The hollow rotor of a joint motor runs in two small ball bearings. One part has to hold their inner rings on the shaft and also carry the magnet from which the rotor's angle is read.

Stations run rearward from the rear bearing's face.

- Shaft: M14 × 0.5 thread, ending at 1.8 mm.
- Bearing: inner ring face from 15 to 16.8 mm diameter; the standing outer ring begins at 19.4 mm.
- Magnet: ring 24 × 18 × 1.4 mm, magnetised across and read from beside its rim.
- A fixed circuit board lies at 2.2 mm.
- Up to 2,958 rpm, in both directions.
- It must be possible to tighten it with the rotor in place.
- 1,500 a year.

Steel right inside the magnet would short part of its field, so the part it sits on should not be magnetic. Brass C360 is not, and it cuts a fine thread well. The nut is turned and threaded from bar, then drilled.

It is 1.8 mm thick, level with the shaft's end and 0.4 mm from the board. The rear 1.4 mm is a 17.96 mm seat for the magnet, which is bonded against a 19 mm collar. The collar tapers to 16.8 mm at the bearing, so the nut presses on the inner ring and stays clear of the standing one.

There is no room for flats. Four 1 mm holes on a 16 mm circle, 1 mm deep, take a pin spanner instead. Since the rotor runs both ways, neither hand of thread tightens itself, and threadlocker holds the nut.

The model, in build123d:

```python
"""Rotor nut. z = 0 is its rear face, level with the shaft's end; z runs forward, and the bearing's face is at z = 1.8.

A size that ends in _AT is a station, measured forward from the joint's rear face.
"""

import math
from build123d import *

SLIP = 0.04
BALL_INNER_LAND = 16.8
REAR_BALL_AT = 7.4
NUT_AT = 5.6
NUT_THREAD = 14
NUT_COLLAR_D = 19
KEY_HOLE_D, KEY_HOLE_PCD, KEY_HOLE_N, KEY_HOLE_DEPTH = 1, 16, 4, 1  # for a pin spanner
RING_MAGNET_BORE = 18
RING_MAGNET_T = 1.4
END_PLAY = 0.1


def chamfered(points):
    """The corners of a closed half section; (r, z, c) has a chamfer of c."""
    corners = []
    for k, (r, z, *chamfer_size) in enumerate(points):
        if not chamfer_size:
            corners.append((r, z))
            continue
        for other in (points[k - 1], points[(k + 1) % len(points)]):
            share = chamfer_size[0] / math.dist((r, z), other[:2])
            corners.append((r + (other[0] - r) * share, z + (other[1] - z) * share))
    return corners


def half_section(points, origin=0):
    with BuildSketch(Plane.XZ) as sketch:
        with BuildLine():
            Polyline([(r, z - origin) for r, z in chamfered(points)], close=True)
        make_face()
    return sketch.sketch


NUT_SECTION = [
    (NUT_THREAD / 2, NUT_AT), ((RING_MAGNET_BORE - SLIP) / 2, NUT_AT, END_PLAY), ((RING_MAGNET_BORE - SLIP) / 2, NUT_AT + RING_MAGNET_T),
    (NUT_COLLAR_D / 2, NUT_AT + RING_MAGNET_T), (NUT_COLLAR_D / 2, REAR_BALL_AT - 2 * END_PLAY), (BALL_INNER_LAND / 2, REAR_BALL_AT), (NUT_THREAD / 2, REAR_BALL_AT)]

with BuildPart() as nut:
    revolve(half_section(NUT_SECTION, NUT_AT), Axis.Z)
    with BuildSketch():
        with PolarLocations(KEY_HOLE_PCD / 2, KEY_HOLE_N):
            Circle(KEY_HOLE_D / 2)
    extrude(amount=KEY_HOLE_DEPTH, mode=Mode.SUBTRACT)

result = nut.part
```
